Where a drone's arm socket comes out through the plastic skin, rain must be kept out of the body.

- Inner neighbour: a fixed aluminium sleeve with a land 46 mm across and 8 mm wide. A 58 mm flange bounds the land on the outboard side.
- Outer neighbour: the mouth of the skin, about 64 mm across inside, made in two halves that close round the seal.
- The sleeve's axis is tilted 3° to the mouth, and the skin is a formed part, so the gap varies round the ring.
- The sleeve moves slightly in the mouth as the arm bends; the skin must not carry arm load.
- Outdoor use, in rain and sun.
- Six on each aircraft, 600 a year.

The gap is (64 − 46) / 2 = 9 mm and uneven, and the skin must stay free of arm load. A soft closed-cell foam ring suits that: it follows the gap, takes up hardly any water and pushes only lightly on the skin.

I make it 41 mm inside and 66 mm outside, so its free depth is 12.5 mm. Closed to 9 mm it is squeezed 28%, which leaves contact all round when the sleeve sits off centre or moves. The small bore also makes it grip the 46 mm land while the skin's halves are closed over it.

Its width is 8 mm, the width of the land, so the flange backs it on the outboard side. The section is a plain rectangle, so the ring is cut straight from 8 mm sheet on a steel-rule die.

The part in CadQuery (millimetres):

```python
"""Root seal."""

import cadquery as cq

SEAL_LAND_Z = (-17, -9)
ROOT_SEAL = (66, 41, SEAL_LAND_Z[1] - SEAL_LAND_Z[0])  # foam, squeezed from 12.5 to 9 between the sleeve and the mouth of the skin


def ring(outer, inner, low, high):
    return (
        cq.Workplane("XY")
        .workplane(offset=low)
        .circle(outer / 2)
        .circle(inner / 2)
        .extrude(high - low)
    )


result = ring(*ROOT_SEAL[:2], 0, ROOT_SEAL[2])
```
